- Two of these hold a 200 L plastic spray tank down on a tracked machine, each across the tank's top.
- Datum: the middle of the tank's top where the bar crosses it.
- The top is flat there, about 590 from edge to edge between two grooves, of 5 mm polyethylene.
- An M10 rod comes up at each side, 306 from the middle, and ends 24 above the top. A lock nut 11.4 high goes on it. Under the front nut of the left bar lies a hose hook, 4 thick and 28 wide, which leaves over the bar's end.
- Load: on bumps the full tank lifts with 1,000 N, shared by both bars and spread along them.
- The tank must not be cut or dented.
- Rain and crop chemicals. 400 a year.

Each bar spans 612 mm between its rods and takes 500 N, so the bending moment is 500 × 612/8 = 38 N m. A flat strip 50 × 3 would see 510 MPa and yield. The same strip with two upright flanges, a 50 × 15 × 3 channel, has a section modulus of about 335 mm³ and sees 114 MPa.

The channel lies with its back on the tank and opens upward. The 50 mm back spreads the load on the soft plastic, and no edge points down into it. The nuts sit between the flanges, almost flush with them, except one that stands 4 mm higher on a hose hook. Water runs out at the open ends.

It is S235 channel, sawn to 650 mm and drilled in a jig with two 11 mm holes, 19 mm from the ends. Ends and holes are then deburred, so that they don't scratch the tank in fitting and the coating covers their edges. No other work is needed before coating.

CAD program (CadQuery, mm):

```python
"""Hold-down bar. A channel, open upward; along z, with its back on y = 0."""

import cadquery as cq

CLEAR = {3: 3.4, 4: 4.5, 5: 5.5, 6: 6.6, 8: 9, 10: 11, 12: 13.5}
POST_Y = (52, 664)
TANK_Y = 358
HOLD_DOWN = (50, 15, 3)
HOLD_DOWN_L = 650

width, height, wall = HOLD_DOWN

channel = (
    cq.Workplane("XY")
    .box(width - 2 * wall, height - wall, HOLD_DOWN_L, centered=(True, False, True))
    .translate((0, wall, 0))
)
holes = (
    cq.Workplane("XZ")
    .pushPoints([(0, y - TANK_Y) for y in POST_Y])
    .circle(CLEAR[10] / 2)
    .extrude(-wall)
)
bar = (
    cq.Workplane("XY")
    .box(width, height, HOLD_DOWN_L, centered=(True, False, True))
    .cut(channel)
    .cut(holes)
)

result = bar
```
